- Third shaft stage of a servo's train counted from the motor; idles at about 800 rpm on a 1.4 mm steel shaft that itself turns slowly.
- Heights in mm from the seat below it: 240° of a ring, radius 1.65 to 2.6, open toward the driving gear. Pushes on the output shaft come down through this gear into that seat.
- Driven by: 12 teeth, module 0.2, shift 0.3, tips 2.96, from -0.2 to 1.4; 4:1. The wheel in one piece with them, 9.86 over the tips, passes under this gear with its top at -0.2.
- Drives: 30 teeth, module 0.3, shift -0.47, tips 9.36, from 1.5 to 3.4; 3:1.
- Both neighbours turn on one axis 6.02 away; 20° pressure angle throughout.
- The output gear's underside is at 3.7; the case wall is at radius 5.2.
- Delivers 15 mN m. Room air, grease.
- Yearly need: 300,000.

The ratios give a 48-tooth wheel at module 0.2 and a 10-tooth pinion at module 0.3. The coarser pinion suits its load: 15/1.5 = 10 N at the teeth.

I choose acetal, injection moulded. It is stronger than damp nylon, holds its size in room air and slides well, which matters because the underside is also a thrust face. The gear is 3.5 tall, with 0.1 of play at each end, so a push on the output soon finds the seat.

A gate stub on that face would grind into the seat, and one further out could rub on the driving gear's wheel, which passes only 0.2 below once this gear rests on the seat. The three gates therefore lie in dimples 0.3 deep at a radius of 3.3. Their inner edges are at 2.7, just outside the seat's 2.6.

The wheel is 9.88 over the tips and 1.1 thick. The bore is 1.45, for 0.05 of running play, with about 0.55 of wall under the pinion's roots. The pinion's shift of 0.4 strengthens its teeth.

CAD program (CadQuery, mm):

```python
"""Second gear. Wheel and pinion in one, free on the steel shaft. Its gates are sunk outside the face that runs on the seat.
The gear stands on z = 0, its underside, which lies 0.1 above the seat in the middle of its play. DECK_TOP and the names in _Z are heights above the servo's base."""

import math
import cadquery as cq

DECK_TOP = 15.9
LEAD_IN = 0.3
PIN_X = 6.02
TIP_CLEARANCE = 0.2


class Stage:
    def __init__(self, centres, module, pinion, wheel, shifts, tips, clearance=TIP_CLEARANCE):
        self.centres, self.module, self.pinion, self.wheel = centres, module, pinion, wheel
        self.shifts, self.tips, self.clearance = shifts, tips, clearance


STAGE_2 = Stage(PIN_X, 0.2, 12, 48, (0.3, -0.4), (2.96, 9.88))
STAGE_3 = Stage(PIN_X, 0.3, 10, 30, (0.4, -0.47), (3.84, 9.36))
PRESSURE_ANGLE = 20
PINION_ROUND, WHEEL_ROUND = 0.35, 0.55  # the heights of the root fillets, in modules
RUN_PLAY = 0.05
END_PLAY, GAP = 0.1, 0.3  # at each end of a gear; between faces that pass each other
GEAR_1_FACE = 0.9
GEAR_2_FACE = 1.1
GEAR_3_FACE = 1.9
THRUST_TOP = DECK_TOP + GAP
GEAR_1_Z = THRUST_TOP + END_PLAY
GEAR_2_Z = GEAR_1_Z + GEAR_1_FACE + GAP
GEAR_3_Z = GEAR_2_Z + GEAR_2_FACE + GAP
OUTPUT_Z = GEAR_3_Z + GEAR_3_FACE + GAP
GEAR_2_L = OUTPUT_Z - GEAR_2_Z - END_PLAY
GATES, DIMPLE_D, DIMPLE_FLOOR_D, DIMPLE_H = 3, 1.2, 1.0, 0.3  # gates lie in a ring, and in dimples where their stubs could rub
GEAR_2_GATE_R = 3.3
POT_SHAFT_D = 1.4


def polar(r, angle):
    return (r * math.cos(math.radians(angle)), r * math.sin(math.radians(angle)))


def bore(d, z0, z1, lead_in=LEAD_IN):
    """A bore from z0 to z1, with a chamfer at its mouth z0, as a solid to subtract."""
    way = math.copysign(lead_in, z1 - z0)
    return (
        cq.Workplane("XZ")
        .polyline([(0, z0), (d / 2 + lead_in, z0), (d / 2, z0 + way), (d / 2, z1), (0, z1)])
        .close()
        .revolve(360, (0, 0, 0), (0, 1, 0))
    )


def dimples(radius, start=0):
    """The ring of gate dimples in a gear's underside, as solids to subtract."""
    dimple = cq.Solid.makeCone(DIMPLE_D / 2, DIMPLE_FLOOR_D / 2, DIMPLE_H)
    return cq.Workplane("XY").polarArray(radius, start, 360, GATES).eachpoint(lambda loc: dimple.moved(loc), True)


def end_chamfer(d, top, size=LEAD_IN):
    """The ring that, subtracted, chamfers the ends of teeth or serrations."""
    return (
        cq.Workplane("XZ")
        .polyline([(d / 2 - size, top), (d / 2 + size, top - 2 * size), (d / 2 + size, top)])
        .close()
        .revolve(360, (0, 0, 0), (0, 1, 0))
    )


def spur_outline(z, module, teeth, shift, tip_d, root_d, root_round=PINION_ROUND, gap_on_x=False):
    """Involute teeth with round roots. A tooth, or else a gap, lies on +x."""
    alpha = math.radians(PRESSURE_ANGLE)
    base_r, tip_r, root_r = module * teeth / 2 * math.cos(alpha), tip_d / 2, root_d / 2
    involute = lambda a: math.tan(a) - a
    thickness = math.pi / 2 + 2 * shift * math.tan(alpha)
    half = lambda r: math.degrees(thickness / teeth + involute(alpha) - involute(math.acos(min(base_r / r, 1))))
    foot_r = root_r + root_round * module
    start = max(base_r, foot_r)
    radii = [start + (tip_r - start) * f for f in (0, 0.1, 0.35, 0.65, 1)]
    pitch = 360 / teeth
    outline = cq.Workplane("XY", origin=(0, 0, z)).moveTo(*polar(foot_r, gap_on_x / 2 * pitch - half(foot_r)))
    for k in range(teeth):
        middle = (k + gap_on_x / 2) * pitch
        if foot_r < base_r:
            outline = outline.lineTo(*polar(base_r, middle - half(foot_r)))
        outline = (
            outline.spline([polar(r, middle - half(r)) for r in radii[1:]], includeCurrent=True)
            .threePointArc(polar(tip_r, middle), polar(tip_r, middle + half(tip_r)))
            .spline([polar(r, middle + half(r)) for r in reversed(radii[:-1])], includeCurrent=True)
        )
        if foot_r < base_r:
            outline = outline.lineTo(*polar(foot_r, middle + half(foot_r)))
        outline = outline.threePointArc(polar(root_r, middle + pitch / 2), polar(foot_r, middle + pitch - half(foot_r)))
    return outline.close()


def wheel_outline(z, stage, gap_on_x=False):
    root_d = 2 * (stage.centres - stage.clearance * stage.module) - stage.tips[0]
    return spur_outline(z, stage.module, stage.wheel, stage.shifts[1], stage.tips[1], root_d, WHEEL_ROUND, gap_on_x)


def pinion_outline(z, stage, gap_on_x=False):
    root_d = 2 * (stage.centres - stage.clearance * stage.module) - stage.tips[1]
    return spur_outline(z, stage.module, stage.pinion, stage.shifts[0], stage.tips[0], root_d, PINION_ROUND, gap_on_x)


wheel = wheel_outline(0, STAGE_2, gap_on_x=True).extrude(GEAR_2_FACE)
pinion = pinion_outline(GEAR_2_FACE, STAGE_3, gap_on_x=True).extrude(GEAR_2_L - GEAR_2_FACE)

result = (
    wheel.union(pinion)
    .cut(end_chamfer(STAGE_3.tips[0], GEAR_2_L))
    .cut(dimples(GEAR_2_GATE_R))
    .cut(bore(POT_SHAFT_D + RUN_PLAY, 0, GEAR_2_L))
)
```
